A small solenoid valve sits in a pocket in the back of a dispensing unit. Each time it shuts, it lets the syringe's air, up to 0.5 MPa, out into the pocket through a 2 mm port. The pocket needs a lid.

Heights are from the lower screw.
- Two M3 threads on the middle line, at 0 and 97.
- Pocket: 18 wide, from 6 to 90.
- The valve's top is at 68, and its back lies 2 below the lid's seat.
- The unit's back face is 24 wide and runs from -20 to 104.
- Fingers and drips stay out; the pocket must not build up pressure.
- Two per robot, 600 a year.

A flat lid is enough, since the valve stays 2 mm below it. It is 23 x 108 mm, set 0.5 inside the unit's sides so that no edge stands out, and it laps the pocket by 2.5 at each side.

The air leaves by a slot 10 x 3 at height 78, above the valve, where nothing covers it. The slot has 28 mm² against 3.1 mm² in the port, nine times as much, so the pocket stays near room pressure. At 3 mm wide it also keeps fingers out.

It is laser-cut from 1.5 mm 5052 sheet with rounded corners, tumbled to take off the sharp edges, and powder coated. Two M3 screws hold it.

The model, in build123d:

```python
"""Valve lid. The valve vents through it. The lower screw, from which the brief counts heights, lies at z = 366; the lid's seat is at y = 25."""

import math
from dataclasses import dataclass
from types import SimpleNamespace as Sizes
from build123d import *

SHOULDER = 1.5
PLATE_Y = 288
UNIT_Y = 252
HOLDER_T = 10
HOLDER_BACK = PLATE_Y - UNIT_Y
HOLDER_FRONT = HOLDER_BACK - HOLDER_T
BLOCK_FRONT = -17
BLOCK_Z = (333, 346)
BLOCK_BORE = 23
BLOCK_SCREWS = 18
VALVE_SCREW_Y = 18.5
SET_SCREW_Z = 337
BLOCK_BACK = HOLDER_FRONT + SHOULDER
VALVE_W, VALVE_Y, VALVE_TOP, ELBOW_Z, VALVE_SOCKET_Y = 24, (-13, 25), 470, 402, 6
VALVE_ROOM = (18, 7, 372, 456)
OUTLET_Z = 395
SOLENOID_SCREWS = (9.6, 387)
LID_T = 1.5
LID_Z = (361, 469)
LID_SCREW_ZS = (366, 463)
CAP_STUD = (8, 9)
COARSE = {3: 0.5, 4: 0.7, 5: 0.8, 6: 1, 8: 1.25}
CLEAR = {3: 3.4, 4: 4.5, 5: 5.5, 8: 9}
HEAD_ROOM = {3: 6, 4: 8, 5: 10, 8: 15}
POINT = math.tan(math.radians(31))  # a drill's point, as a share of its radius
SLOT_PLAY = 0.5  # each way, along the slot for a second dowel


@dataclass(frozen=True)
class Holes:
    """Like holes, entered from one side. points are the two coordinates across that side's axis, in the order x, y, z."""

    name: str
    side: str
    level: float
    points: list
    d: float
    depth: float
    blind: bool = False
    thread: tuple = ()  # diameter, pitch, depth
    sink: tuple = ()  # counterbore: diameter, depth
    reamed: bool = False
    cone: float = 0  # countersink

    @property
    def way(self):
        return Vector(*((self.side[1] == a) * int(self.side[0] + "1") for a in "XYZ"))

    def mouths(self, below=0):
        k = "XYZ".index(self.side[1])
        return [Vector(*p[:k], self.level, *p[k:]) - self.way * below for p in self.points]

    def places(self, below=0):
        return [Plane(p, z_dir=self.way).location for p in self.mouths(below)]

    def seats(self):
        """Where the heads of its screws bear."""
        return self.places(self.sink[1] if self.sink else 0)

    def slots(self):
        """The second dowel hole of each pair is drawn out in line with the first, to take up an error in their distance: the ends of its middle line."""
        pairs = [(Vector(a), Vector(b)) for a, b in zip(self.points[::2], self.points[1::2])]
        return [[tuple(b + (b - a).normalized() * s * SLOT_PLAY)[:2] for s in (-1, 1)] for a, b in pairs]

    def backs(self, beyond=0):
        """Where its nuts bear."""
        return [Plane(p, z_dir=-self.way).location for p in self.mouths(self.depth + beyond)]


def clearance(name, side, level, points, m, depth, sunk=0):
    return Holes(name, side, level, points, CLEAR[m], depth, sink=(HEAD_ROOM[m], sunk) if sunk else ())


def tapped(name, side, level, points, m, depth, blind=True, pitch=None):
    pitch = pitch or COARSE[m]
    return Holes(name, side, level, points, round((m - pitch) * 10 + 0.01) / 10, depth + blind * math.ceil(3 * pitch), blind, (m, pitch, depth))


def cut_holes(*groups):
    """Takes the holes out of the part that is being built."""
    for h in groups:
        r = h.d / 2
        if h.thread:
            wall = [(h.thread[0] / 2, 0), (h.thread[0] / 2, -h.thread[2])] + [(r, -h.thread[2]), (r, -h.depth)] * (h.depth > h.thread[2])
        elif h.sink:
            wall = [(h.sink[0] / 2, 0), (h.sink[0] / 2, -h.sink[1]), (r, -h.sink[1]), (r, -h.depth)]
        elif h.cone:
            wall = [(h.cone / 2, 0), (r, r - h.cone / 2), (r, -h.depth)]
        elif h.reamed:
            wall = [(r + 0.3, 0), (r, -0.3), (r, -h.depth)]
        else:
            wall = [(r, 0), (r, -h.depth)]
        with Locations(*h.places()):
            add(turned([(0, 0), *wall, (0, -h.depth - h.blind * r * POINT)]), mode=Mode.SUBTRACT)


def turned(profile):
    """The solid that (radius, z) points give about z."""
    return Solid.revolve(Face(Wire.make_polygon([(r, 0, z) for r, z in profile])), 360, Axis.Z)


def grid(dx, dy, x=0, y=0):
    return [(x + i * dx / 2, y + j * dy / 2) for i in ((-1, 1) if dx else (0,)) for j in ((-1, 1) if dy else (0,))]


def span(a0, a1, b0, b1, r=0, mode=Mode.ADD):
    """A rectangle of the open sketch, given by its edges."""
    with Locations(((a0 + a1) / 2, (b0 + b1) / 2)):
        RectangleRounded(abs(a1 - a0), abs(b1 - b0), r, mode=mode) if r else Rectangle(abs(a1 - a0), abs(b1 - b0), mode=mode)


def facing(y):
    """The upright plane at y, with x and z as its axes; it looks toward the front."""
    return Plane.XZ.offset(-y)


BLOCK_MIDDLE = sum(BLOCK_Z) / 2
BLOCK_POINTS = grid(BLOCK_SCREWS, 0, 0, BLOCK_MIDDLE)
BLOCK = Sizes(
    holder=tapped("holder screws", "+Y", BLOCK_BACK, BLOCK_POINTS, 4, 9.5),
    valve=clearance("valve body screw", "-Z", BLOCK_Z[0], [(0, VALVE_SCREW_Y)], 4, BLOCK_Z[1] - BLOCK_Z[0], 4.5),
    drag=tapped("sleeve's drag screw", "-Y", BLOCK_FRONT, [(0, SET_SCREW_Z)], 4, -BLOCK_FRONT - BLOCK_BORE / 2 + 1, blind=False))
VALVE = Sizes(
    outlet=Holes("air way down", "-Z", BLOCK_Z[1], [(0, 0)], 5, OUTLET_Z + 0.5 - BLOCK_Z[1], blind=True),
    cap=tapped("air cap", "-Z", BLOCK_Z[1], [(0, 0)], CAP_STUD[0], CAP_STUD[1] + 2),
    block=tapped("block screw", "-Z", BLOCK_Z[1], BLOCK.valve.points, 4, 9),
    inlet=Holes("air way in", "+X", VALVE_W / 2, [(0, ELBOW_Z)], 2.5, VALVE_W / 2 + 1.5, blind=True),
    elbow=tapped("elbow", "+X", VALVE_W / 2, [(0, ELBOW_Z)], 5, 6),
    ports=Holes("valve ports", "+Y", VALVE_ROOM[1], [(0, ELBOW_Z), (0, OUTLET_Z - 1)], 2, VALVE_ROOM[1]),
    solenoid=tapped("valve screws", "+Y", VALVE_ROOM[1], grid(SOLENOID_SCREWS[0], 0, 0, SOLENOID_SCREWS[1]), 3, 5),
    lid=tapped("lid screws", "+Y", VALVE_Y[1], [(0, z) for z in LID_SCREW_ZS], 3, 6),
    leads=Holes("way for the leads", "+Z", VALVE_TOP, [(0, VALVE_SOCKET_Y)], 9.2, 26, blind=True, thread=(10, 0.75, 8)))
LID_HOLES = clearance("screws", "+Y", VALVE_Y[1] + LID_T, VALVE.lid.points, 3, LID_T)

with BuildPart() as lid:
    with BuildSketch(facing(VALVE_Y[1])):
        span(0.5 - VALVE_W / 2, VALVE_W / 2 - 0.5, *LID_Z, 2)
        with Locations((0, VALVE_ROOM[3] - 12)):
            SlotOverall(10, 3, mode=Mode.SUBTRACT)
    extrude(amount=-LID_T)
    cut_holes(LID_HOLES)

result = lid.part
```
